In a soft prosthetic foot, the toes bend just ahead of a stiff lever's tip. This part keeps that tip from cutting the cast elastomer sole, and takes the sole's pull at the bend. Positions are measured ahead of the ankle bolt, sideways from the lever's middle plane (inner side positive), and up from the floor.

- Lever: underside at height 8 mm, about 44 mm wide, flat from 96 to 109 mm ahead, then turning up 25° to its tip at 122 mm.
- Keep at least 5 mm of sole below the part at the lever's tip.
- Bend: across the foot 129 mm ahead, 30° at every step.
- A sandal gap between the first two toes runs forward from 152 mm ahead, between 11.5 and 16.5 mm sideways. Stay 4 mm clear of it.
- The elastomer is poured round the part, whose free ends must not float or sink meanwhile.
- Peak load under the lever: 1,500 N.
- 3,000 a year, used wet.

Something that bends 30° at each step yet hardly stretches calls for a textile. Coated polyester belting 2 mm thick fits under the lever and leaves about 6 mm of sole at its tip. Its warp runs from lever to toes, in line with the pull.

The pad starts 93 mm ahead and runs under the lever's flat, where it can be glued. It is 66 mm wide, so it reaches past both edges of the lever and spreads the tip's load. It stays in one piece across the bend and forks only at 139 mm. One finger runs to 160 mm under the big toe, the other to 153 mm under the second, with 17 mm between them for the sandal gap.

Three 3 mm holes, one in each finger and one at the outer corner, button onto pegs in the mould and hold the pad level during the pour. The pegs leave holes in the sole that bare the belting's cut edges, where water could wick into the weave. The sole's designer is therefore asked to have all three filled flush with the sole's elastomer straight after demoulding, while the weave is clean and dry. Each takes about 0.1 ml, injected from the hole's inner end so that no air is trapped. The pegs are 5 mm thick below the belting and 3.8 mm above it, so each plug is also keyed through the pad's 3 mm hole. Outline corners have 5 mm radii. A steel-rule die cuts outline and holes in one stroke.

The part in CadQuery (millimetres):

```python
"""Toe pad. x runs from toe to heel with 0 at the ankle bolt, so places ahead of the bolt are negative."""

import cadquery as cq

BLADE_X = -93
BLADE_Z = 8
PAD_T, PAD_R = 2, 5
PAD = [(BLADE_X, -29), (-124, -29), (-153, -7), (-153, 6), (-139, 6), (-139, 23), (-160, 23), (-160, 37), (-118, 37), (BLADE_X, 32)]  # forked at the sandal gap
PEGS = [(-153, 30), (-146.5, -0.5), (-120, -22)]
PEG_D = 3
PAD_Z = BLADE_Z - PAD_T


def make_toe_pad():
    return (
        cq.Workplane("XY", origin=(0, 0, PAD_Z))
        .polyline(PAD)
        .close()
        .extrude(PAD_T)
        .edges("|Z")
        .fillet(PAD_R)
        .faces(">Z")
        .workplane(origin=(0, 0, BLADE_Z))
        .pushPoints(PEGS)
        .hole(PEG_D)
    )


result = make_toe_pad()
```
